- Turns a small motor's rotation into the lift of a balance's calibration weight. It must hold the weight up or down with the motor off, though the motor doesn't stop at an exact angle.
- Datum: axle's axis; x = 0 at the roller's middle; mm.
- Axle: 5.94 across, shoulder at x -3.7; a wall faces it at x 14.5.
- Roller: 13 across, 5 wide, pressed on with 26 N. Its centre is 17.5 from the axis when up and must drop by 1.5.
- Roller's shaft: 8 across, runs toward +x.
- Drive: PA6 pinion, 18 teeth, module 0.6, 20° pressure angle, centre 16.2 away, teeth from x 4.8 to 12; 30 rpm, 60 N mm.
- Bracket floor: 13 from the axis.
- Play on the axle grows 3.4 times at the weight.
- 4,000 a year, no grease service.

Cam and gear are one moulding, so their angle can't slip. Acetal slides well on steel and runs quietly against the pinion's nylon.

The centre distance gives 36 teeth: 0.6 x (18 + 36) / 2 = 16.2 mm. The gear's tips reach 11.4 mm. The roller's shaft comes down to 17.5 - 1.5 - 4 = 12 mm, so 0.6 mm is left.

The cam's radius goes from 11 to 9.5 mm. Each end has a 60° dwell, so a motor that stops early or late changes nothing. The slopes between are smooth; at their steepest, 26 N needs about 29 N mm, or 15 at the motor before friction.

The track is 7 mm wide for the 5 mm roller, and the gear is 8 mm. Both sides are hollowed to a 2 mm web, which keeps the walls thin and the teeth round. The bore is moulded small and reamed to 6 mm: 0.06 mm of play makes 0.2 mm at the weight.

The model, in CadQuery:

```python
"""Cam wheel. z runs along the brief's x, from the cam's free face at x = -3.5.

The bore is moulded small and reamed, since its play grows 3.4 times at the weight.
"""

from math import acos, cos, pi, radians, sin, tan
import cadquery as cq

BRACKET_T = 1.5
BRACKET_X = 16
CAM_R, CAM_LIFT, CAM_DWELL, CAM_X, CAM_W, CAM_HUB_R = 11, 1.5, 30, -3.5, 7, 5
CAM_L = BRACKET_X - BRACKET_T - CAM_X - 0.3
MODULE = 0.6
WHEEL_N = 36
BACKLASH = 0.1
GEAR_W = 8
JOURNAL_D = 6


def post(at, root, tip, r, draft=1.0):
    """A round boss or core pin of radius r at its tip, which widens toward its root."""
    wide = r + abs(tip - root) * tan(radians(draft))
    return cq.Solid.makeCone(wide, r, abs(tip - root), cq.Vector(at[0], at[1], root), cq.Vector(0, 0, tip - root))


def gear(teeth, z):
    """Involute teeth at 20 degrees, one of them on +x."""
    pitch = MODULE * teeth / 2
    base, root, tip = pitch * cos(radians(20)), pitch - 1.25 * MODULE, pitch + MODULE
    involute = lambda r: tan(acos(min(1, base / r))) - acos(min(1, base / r))
    half = lambda r: pi / (2 * teeth) - BACKLASH / (4 * pitch) + involute(pitch) - involute(r)
    polar = lambda r, angle: (r * cos(angle), r * sin(angle))
    step = 2 * pi / teeth
    point = lambda r, side, i: polar(r, i * step + side * half(r))
    outline = cq.Workplane("XY", origin=(0, 0, z)).moveTo(*point(root, -1, 0))
    for i in range(teeth):
        outline = (
            outline.lineTo(*point(base, -1, i))
            .threePointArc(point(pitch, -1, i), point(tip, -1, i))
            .lineTo(*point(tip, 1, i))
            .threePointArc(point(pitch, 1, i), point(base, 1, i))
            .lineTo(*point(root, 1, i))
            .threePointArc(polar(root, (i + 0.5) * step), point(root, -1, i + 1))
        )
    return outline.close()


reamed = True


def radius(angle):  # a dwell at +y that parks the weight, and one opposite
    run = min(max((abs((angle + 90) % 360 - 180) - CAM_DWELL) / (180 - 2 * CAM_DWELL), 0), 1)
    return CAM_R - CAM_LIFT * (1 - cos(pi * run)) / 2


def track(less):
    """Points around the cam, with its radius reduced by less."""
    return [
        ((radius(a) - less) * cos(radians(a)), (radius(a) - less) * sin(radians(a)))
        for a in range(0, 360, 10)
    ]


wheel = (
    cq.Workplane("XY")
    .spline(track(0.04), periodic=True, makeWire=True)  # draft, about the track of the roller
    .workplane(offset=CAM_W)
    .spline(track(-0.03), periodic=True, makeWire=True)
    .loft(ruled=True)
    .union(gear(WHEEL_N, CAM_W).extrude(GEAR_W))
    .cut(post((0, 0), -1, CAM_W - 1, CAM_R - 4))
    .cut(post((0, 0), CAM_L, CAM_W + 1, MODULE * WHEEL_N / 2 - 2.6))
    .union(cq.Workplane(obj=post((0, 0), CAM_W, 0, CAM_HUB_R)))
    .union(cq.Workplane(obj=post((0, 0), CAM_W, CAM_L, CAM_HUB_R)))
)

# the round edges of the two floors
wheel = wheel.edges(cq.selectors.BoxSelector((-1, -1, CAM_W - 1.1), (1, 1, CAM_W + 1.1))).fillet(0.6)

if reamed:
    wheel = wheel.faces(">Z").workplane(origin=(0, 0, 0)).hole(JOURNAL_D)
else:
    for z in (0, CAM_L):
        wheel = wheel.cut(post((0, 0), z, CAM_L / 2, JOURNAL_D / 2 - 0.4))

result = wheel
```
